We need the iron of a small three-phase motor that spins a vacuum pump's rotor at 800 Hz. A two-pole magnet turns inside it, in a sleeve 24 mm across, and needs 1 mm of clearance.

Outside is an aluminium body with a 60.00 mm bore. The core stands on a ledge in it that is 56 mm across inside; the magnet is 25 mm long from there up. It must stay tight with everything at 80 °C. The body can be heated to 120 °C for fitting.

Three coils, each of 11 turns of fourteen 0.5 mm strands, carry 8.6 A. Each coil side gets its own slot, and copper should fill less than half of it. Coil ends must stay within 52 mm across. There is vacuum all round, so heat leaves only through the outside. 1,500 cores a year.

At 800 Hz, eddy currents would heat thick iron that only its rim can cool, so the core is a stack of 0.2 mm NO20 sheets: 125 of them for 25 mm. A die stamps them, they are bonded together, and the outside is ground.

The outside is 60.09 mm, 0.09 mm tight. At 80 °C aluminium outgrows steel by 60 × 11 × 10⁻⁶ × 60 = 0.04 mm, so about 0.05 mm still holds. At 120 °C the body opens by 0.14 mm and the core drops in.

Six round slots of 10 mm lie on a 39 mm circle. One coil side is 30 mm² of copper in 79 mm², or 38%. The slots leave teeth 9.5 mm wide and 5.5 mm of iron behind them. They open to the 26 mm bore through 2 mm gaps, wide enough for the strands to be laid in.

CAD program (build123d, mm):

```python
"""Motor core."""

from build123d import *

CORE_R = 30
CORE_BORE_R = 13
CORE_H = 25
CORE_SHRINK = 0.045
SLOTS = 6
COIL_PCR = 19.5
COIL_D = 10

with BuildPart() as core:
    with BuildSketch():
        Circle(CORE_R + CORE_SHRINK)
        Circle(CORE_BORE_R, mode=Mode.SUBTRACT)
        with PolarLocations(COIL_PCR, SLOTS):
            Circle(COIL_D / 2, mode=Mode.SUBTRACT)
        with PolarLocations(CORE_BORE_R, SLOTS):
            Rectangle(6, 2, mode=Mode.SUBTRACT)
    extrude(amount=CORE_H)

result = core.part
```
